Spiral spring that takes up the play in a pointer movement. Datum: the pointer's axis, with x along the hole in the collet.
- Inner end: soldered in a 0.85 mm cross hole of a collet 3.6 mm in diameter, on a 2 mm shaft.
- Outer end: soldered to a fixed 3.0 mm post at (9.52, -0.20) mm.
- The collet turns 258 degrees anticlockwise from zero and must wind the spring up.
- Torque: at least 0.01 N mm at zero, at most 0.04 N mm at full travel. It may be pre-wound at assembly.
- Turns must never touch each other or the collet.
- A flat wall stands 8 mm from the axis, towards 120 degrees.
- -50 to +60 °C, 100,000 cycles; 50,000 springs a year.

The torque may rise by only 0.03 N mm over 258 degrees, so the spring must be long and soft. Eight turns of 0.05 x 0.8 mm ribbon are 229 mm long, with a stiffness of 110,000 x 8.3e-6 / 229 = 0.004 N mm/rad. Pre-wound by half a turn, that gives 0.013 N mm at zero and 0.031 at full travel. The highest stress is about 92 MPa, low for phosphor bronze, which also solders well.

The ribbon's 0.8 mm width just enters the 0.85 mm hole, on a 1.1 mm straight leg. The spiral runs clockwise outward, so anticlockwise rotation winds it up. Each half turn has 8% more radius than the last, so the pitch widens from 0.38 to 1.13 mm, with most room where the turns move most. The outer end hooks half round the post. On the wall's side the coil reaches 7.3 mm. It is coiled from flat wire, then heat set.

CAD program (FreeCAD, mm):

```python
"""Hairspring. A leg in the collet's cross hole, a clockwise spiral, and a hook round the pillar. The gaps widen outward, where the turns move most."""

from math import cos, radians, sin
import FreeCAD as App
import Part
from FreeCAD import Vector

PILLAR_D = 3
HAIR_T, HAIR_W, HAIR_TURNS, HAIR_GROWTH = 0.05, 0.8, 8, 1.08
HAIR_START = 2.4
HAIR_KNEE = 0.2
HAIR_LEG = 1.1


def radial(r, angle):
    return Vector(r * cos(radians(angle)), r * sin(radians(angle)), 0)


HAIR_RADII = [HAIR_START * HAIR_GROWTH ** k for k in range(2 * HAIR_TURNS)]  # half turns
HAIR_HOOK = (PILLAR_D + HAIR_T) / 2
HAIR_POST = Vector(HAIR_START + 2 * (sum(HAIR_RADII[1::2]) - sum(HAIR_RADII[::2])) + HAIR_HOOK, -HAIR_KNEE, 0)

knee = HAIR_START - HAIR_KNEE


def center_arc(center, r, start, size):
    points = [center + radial(r, start + size * t) for t in (0, 0.5, 1)]
    return Part.Arc(*points).toShape()


def side(d):
    """One long side of the strip, d to the left of its middle line."""
    edges = [
        Part.LineSegment(Vector(knee - HAIR_LEG, d, 0), Vector(knee, d, 0)).toShape(),
        center_arc(Vector(knee, -HAIR_KNEE, 0), HAIR_KNEE + d, 90, -90),
    ]
    end = Vector(HAIR_START, -HAIR_KNEE, 0)
    for k, r in enumerate(HAIR_RADII):
        center = end - radial(r, -180 * k)
        edges.append(center_arc(center, r + d, -180 * k, -180))
        end = center - radial(r, -180 * k)
    edges.append(center_arc(HAIR_POST, HAIR_HOOK - d, 180, 180))
    return edges


t = HAIR_T / 2
leg_end = Part.LineSegment(Vector(knee - HAIR_LEG, -t, 0), Vector(knee - HAIR_LEG, t, 0)).toShape()
hook_end = Part.LineSegment(HAIR_POST + radial(HAIR_HOOK - t, 0), HAIR_POST + radial(HAIR_HOOK + t, 0)).toShape()

outline = Part.Wire(side(t) + [hook_end] + side(-t)[::-1] + [leg_end])
outline.translate(Vector(0, 0, -HAIR_W / 2))
spring = Part.Face(outline).extrude(Vector(0, 0, HAIR_W))

result = spring
Part.show(result)
```
